This part carries a mixer's head on a post that circles 1.5 mm off centre at 3,200 rpm. Zero is the post's axis at the part's foot, at rest; pressing moves it down 2.5 mm.

- Post: 6.94 thick, greased; a 15 mm collar at z -2.5 is the lower stop, a 9 mm washer at z 35 the upper.
- Spring on the collar: 12.5 inside, 14.5 outside, 29 long at rest.
- Cradle: M16 × 1.5, 8.5 long, seated at z 29.5 on a 16 × 1.5 O-ring.
- Roof opening: 32.5 wide, z 20 to 26.
- Rubber boot: cuff bore 25.3, height 4, from z 14.5; its fold hangs down to z 9.
- Link: a 5 mm rubber bore, z 6.5 to 11.6, 38 mm out along +x.
- Switch roller: 3.2 wide, top at z 2.8, 34.4 mm out along -y.

Loads: 30 N, up to 25 mm off centre, and 0.5 N m of twist. 10,000 a year.

So many interfaces on one sliding body suggest a single moulding. Acetal slides well on a greased post; the 7 mm bore is reamed afterwards, for 0.06 mm of play.

The guide is 35 mm long. With the push 25 mm off centre it would jam only at a friction coefficient of 35 / (2 × 25) = 0.7.

The spring stands in a ring-shaped pocket, open below, round the guide's sleeve. The sleeve's foot lands on the collar inside the spring. Outside, a 26.5 mm land stretches the boot's cuff by 0.6 mm a side, and a 22 mm neck with eight small ribs passes the roof opening.

The arm is 3 mm thick and tapers to 9 mm. Its peg is 5.3 mm thick, so it stretches the link's rubber, and hollow to keep the wall even. The twist puts 0.5 / 0.038 = 13 N on it. A 12 mm wide tongue reaches 38.9 mm back, so it stays over the roller all round the orbit.

The part in OpenSCAD (millimetres):

```openscad
// Hub.
// Slides on the post and carries the cradle and the boot. Its arm, through the link, keeps the head from spinning; its tongue presses the touch switch.

$fn = 96;

AXIS_Y = -31;
NECK_Z = 142.5;
NECK_D = 22;
RIBS = 8;
THREAD_D = 16;
THREAD_L = 8.5;
CORD_GROOVE = [2, 1.25];
CUFF_H = 4;
LAND_D = 26.5;
LAND_Z = 127.5;
PLATE_T = 2;
UPRIGHT_Y = -58;
COLLAR_Z = 110.5;
GUIDE_D = 7;
GUIDE_L = 35;
ARM_Z = 116;
ARM_L = 38;
ARM_T = 3;
ARM_W = 14;
PEG_L = 9;
TONGUE_W = 12;
PIVOT_D = 5.3;
STROKE = 2.5;
SWITCH_T = 10.3;
SHIELD_T = 0.25;
HUB_Z = COLLAR_Z + STROKE;
DECK_Z = NECK_Z - 3;
SWITCH_Y = UPRIGHT_Y - PLATE_T - SHIELD_T - SWITCH_T / 2;

neck = NECK_D / 2;
land = LAND_D / 2;
thread = THREAD_D / 2;
bore = GUIDE_D / 2;
wide = CORD_GROOVE[0];
deep = CORD_GROOVE[1];
top = NECK_Z - HUB_Z;
deck = DECK_Z - HUB_Z;
low = ARM_Z - HUB_Z;
step = LAND_Z - HUB_Z;
eps = 0.01;

module arm_and_tongue() {
    tongue_l = AXIS_Y - SWITCH_Y + 4.5;
    corner = 2;
    translate([0, 0, low])
        linear_extrude(ARM_T)
            difference() {
                union() {
                    polygon([[0, -ARM_W / 2 - 2], [ARM_L, -4.5], [ARM_L, 4.5], [0, ARM_W / 2 + 2]]);
                    translate([ARM_L, 0]) circle(4.5);
                    translate([-TONGUE_W / 2 + corner, -tongue_l + corner])
                        offset(r = corner)
                            square([TONGUE_W - 2 * corner, tongue_l - 2 * corner]);
                }
                circle(land);
            }
}

module body() {
    rotate_extrude()
        polygon([
            [bore - 0.1, 0], [5.7, 0], [5.95, deck], [8.3, deck],
            [8.5, step + 4.5], [10.4, step + 2.5], [11.3, step - 1.5], [11.5, low],
            [land + 0.9, low], [land + 0.75, step], [land, step],
            [land - 0.04, step + CUFF_H], [neck + 0.1, step + CUFF_H + 2.5], [neck, top],
            [thread + wide, top], [thread + wide, top - deep], [thread, top - deep],
            [thread, top + THREAD_L], [5.2, top + THREAD_L], [5.1, GUIDE_L], [bore - 0.42, GUIDE_L]
        ]);
}

module ribs() {
    for (i = [0 : RIBS - 1])
        rotate([0, 0, (i + 0.5) * 360 / RIBS])
            translate([neck + 0.1, 0, step + CUFF_H + 0.5])
                cylinder(h = top - step - CUFF_H - 0.5, r1 = 1.1, r2 = 0.9);
}

module peg() {
    chamfer = 0.6;
    r_base = PIVOT_D / 2 + 0.04;
    r_tip = PIVOT_D / 2 - 0.04;
    translate([ARM_L, 0, low + ARM_T])
        rotate_extrude()
            polygon([
                [0, -eps], [r_base, -eps], [r_base, 0],
                [r_tip + (r_base - r_tip) * chamfer / PEG_L, PEG_L - chamfer],
                [r_tip - chamfer, PEG_L], [0, PEG_L]
            ]);
}

module hub_moulding() {
    difference() {
        union() {
            arm_and_tongue();
            body();
            ribs();
            peg();
        }
        translate([ARM_L, 0, low - eps])
            cylinder(h = ARM_T + PEG_L - 2 + eps, r1 = 1.1, r2 = 0.9);
    }
}

difference() {
    hub_moulding();
    translate([0, 0, -eps])
        cylinder(h = GUIDE_L + 2 * eps, d = GUIDE_D);  // reamed and greased, so that the head neither rocks nor sticks
}
```
